The close button on a ship's breaker needs a flap against accidental pressing, lockable with a padlock. The operator must still see the button's colour.

Datum is the hinge pin, level, above the button's middle. It is a 3 mm slotted spring pin, 3.3 to 3.5 across before it is pressed in. The button is 26 wide and 30 high, centred 23 below the pin, and its face lies 1 behind the pin's axis; the panel is 7.6 behind. The pin sits in a fixed knuckle up to 27.4 wide that reaches 4 in front of the axis and 4 below it. A fixed hood begins 5 above the axis and also reaches 4 in front of it. The flap lifts 80 degrees by finger and falls shut by itself.

To the left, 22 from the button's middle, begins a fixed lug with a 6 mm hole, 11 in front of the pin and 33 below it. The padlock's shackle goes through that. 600 a year.

Clear PC shows the colour and survives knocks. It is moulded as a shallow channel: a 2 mm front wall 4 in front of the pin, so 5 clear of the button when the flap hangs plumb, and a cheek on each side. The flap is 32 wide and reaches 41 below the pin, past the button's lower edge at 38. Its weight lies in front of the pin, so left free it leans in by about 6 degrees, until the cheeks touch the panel. The front wall then still clears the button's lower edge by about 1.

The cheeks straddle the knuckle and hang on the pin's ends in 3.6 holes. Outside the knuckle those ends can open again, to 3.5 at most. Holes of 3.2 would be up to 0.3 too small for them and could grip, and the flap might then stay up. At 3.6 at least 0.1 of play is left, so the flap drops by its own weight, and 1.7 of cheek stays round the holes. Where the ends stay at 3, the flap hangs 0.3 low, and a shackle of up to 5.7 still passes both padlock holes. Near the hinge the front wall is left open, so that it can swing past the knuckle.

The padlock's ear grows forward from the left cheek, with a 6 mm hole in line with the fixed lug's when the flap hangs plumb. To pass the shackle, a finger draws the flap forward off the panel, by some 3 at the hole.

Inside, the channel widens by 3.6 degrees toward the panel, because core and cavity shut on each other there and would scuff on upright faces. The cross holes need a slide from each side.

The model, in FreeCAD:

```python
"""Button guard right. A clear flap about its pin, with a padlock lug on its left, seen from the front."""

import math
import FreeCAD as App
import Part
from FreeCAD import Vector


def polar(centre, radius, angle):
    return centre[0] + radius * math.cos(math.radians(angle)), centre[1] + radius * math.sin(math.radians(angle))


def heading(a, b):
    return math.degrees(math.atan2(b[1] - a[1], b[0] - a[0]))


def rel(point, origin):
    return point[0] - origin[0], point[1] - origin[1]


GUARD_PIN = (-83, 186)
GUARD_PIN_D = 3
GUARD_HALF = 16
PADLOCK = (-94, 153)
LOCK_HOLE_D, GUARD_BORE = 6, GUARD_PIN_D + 0.6  # the spring pin's free ends can open to 3.5


def turn_at(a, b, c):
    return (heading(b, c) - heading(a, b) + 180) % 360 - 180


def outline(x, *corners):
    """A face across x through corners (y, z), or (y, z, radius) where one is rounded."""
    runs = []
    for k, corner in enumerate(corners):
        before, after = corners[k - 1], corners[(k + 1) % len(corners)]
        if len(corner) == 2:
            runs.append([Vector(x, *corner)])
            continue
        turn, way, radius = turn_at(before, corner, after), heading(before, corner), corner[2]
        square = math.copysign(90, turn)
        centre = polar(polar(corner, -radius * math.tan(math.radians(abs(turn) / 2)), way), radius, way + square)
        runs.append([Vector(x, *polar(centre, radius, way - square + turn * share)) for share in (0, 0.5, 1)])
    edges = []
    for k, run in enumerate(runs):
        edges.append(Part.makeLine(runs[k - 1][-1], run[0]))
        if len(run) == 3:
            edges.append(Part.Arc(*run).toShape())
    return Part.Face(Part.Wire(edges))


def drill(diameter, point, start, end):
    """A round cutter along x about a point (y, z)."""
    return Part.makeCylinder(diameter / 2, end - start, Vector(start, *point), Vector(1, 0, 0))


def guard_room():
    """The room between a guard's cheeks. It widens toward the panel all round, where core and cavity shut on each other."""
    inner = GUARD_HALF - 2
    wires = []
    for y, grow in ((4, 0.5), (-4, 0)):
        u, low, high = inner + grow, -41 - grow, 4 + grow
        corners = [(-u, low), (u, low), (u, high), (-u, high), (-u, low)]
        wires.append(Part.makePolygon([Vector(x, y, z) for x, z in corners]))
    return Part.makeLoft(wires, True, True)


inner = GUARD_HALF - 2

# The flap and its lug in side view, wider than the part; the section below trims both to width
side = outline(
    -GUARD_HALF - 1,
    (-6, -40.9), (0, -41), (3.5, -40.9), (3.5, 3.5, 3.5), (-3.5, 3.5, 3), (-6, -5),
    (-6, -25), (-16, -26, 4), (-16, -40, 4),
)
piece = side.extrude(Vector(2 * GUARD_HALF + 2, 0, 0))

section = [(GUARD_HALF - 0.07, 4), (GUARD_HALF, 0), (GUARD_HALF - 0.1, -6), (-inner, -6), (-inner - 0.15, -16), (0.27 - GUARD_HALF, -16), (-GUARD_HALF, 0), (0.07 - GUARD_HALF, 4)]
section_wire = Part.makePolygon([Vector(x, y, -42) for x, y in section + section[:1]])
piece = piece.common(Part.Face(section_wire).extrude(Vector(0, 0, 46))).removeSplitter()

piece = piece.cut(guard_room())
piece = piece.cut(Part.makeBox(2 * inner, 2, 9, Vector(-inner, -6, -5)))
piece = piece.cut(drill(GUARD_BORE, (0, 0), -GUARD_HALF - 1, GUARD_HALF + 1))
piece = piece.cut(drill(LOCK_HOLE_D, rel(PADLOCK, GUARD_PIN), -GUARD_HALF - 1, 0))

result = piece.removeSplitter()
Part.show(result)
```
